A driverless truck charges by driving up to a station whose sprung contacts press on two metal strips in its side, and this is one strip. It carries 100 A at 24 V. It lies in an insulating block 170 mm long, on a seat 5 mm below the block's face, and the other strip's centreline runs parallel 74 mm away. Two M6 countersunk screws, 54 mm to each side of the strip's middle, hold it against metal bushes, one of which leads the current to the cable behind. The truck never stops in quite the same place, and the contacts rub at each visit. 600 a year, for dry halls.

The strip must conduct, survive rubbing and forgive inexact parking. I choose brass, which doesn't rust and is harder than copper, and laser-cut it from 6 mm plate.

From a seat 5 mm deep it stands 1 mm proud, so the contacts meet metal and not the block. At 140 × 40 mm it gives them 70 mm to each side along the truck and 20 up or down, each less half the contact's own length or height, while 34 mm of insulation stay between the two strips. Its section of 240 mm² carries 100 A at 0.4 A/mm².

The screw holes are countersunk to the full 13.44 mm of the heads, so nothing stands in the contacts' way, and 2.6 mm of plate remain below the cone. Corners are rounded to 3.5 mm, and tumbling takes off the sharp edges.

The model, in FreeCAD:

```python
"""Charging plate."""

import FreeCAD as App
import Part
from FreeCAD import Vector

CLEAR = {3: 3.4, 4: 4.5, 5: 5.5, 6: 6.6, 8: 9, 10: 11, 12: 13.5, 16: 17.5}  # ISO 273 medium
CONTACT = (140, 40, 6)
CONTACT_SCREW = 54
CONTACT_R = 3.5


def both(points):
    """The points, then their mirror images in reverse order."""
    return [*points, *[(-p[0], *p[1:]) for p in reversed(points)]]


SUNK_HEAD = 13.44


def make_charging_plate():
    length, width, thickness = CONTACT
    plate = Part.makeBox(length, width, thickness, Vector(-length / 2, -width / 2, -thickness))
    corners = [e for e in plate.Edges if e.BoundBox.ZLength > thickness / 2]
    plate = plate.makeFillet(CONTACT_R, corners)

    # 90 degree countersink: as deep as the radius shrinks
    hole_r = CLEAR[6] / 2
    head_r = SUNK_HEAD / 2
    profile = Part.makePolygon([
        Vector(0, 0, 0),
        Vector(head_r, 0, 0),
        Vector(hole_r, 0, hole_r - head_r),
        Vector(hole_r, 0, -thickness),
        Vector(0, 0, -thickness),
        Vector(0, 0, 0),
    ])
    screw = Part.Face(profile).revolve(Vector(0, 0, 0), Vector(0, 0, 1), 360)
    for x, y in both([(CONTACT_SCREW, 0)]):
        plate = plate.cut(screw.translated(Vector(x, y, 0)))
    return plate


result = make_charging_plate()
Part.show(result)
```
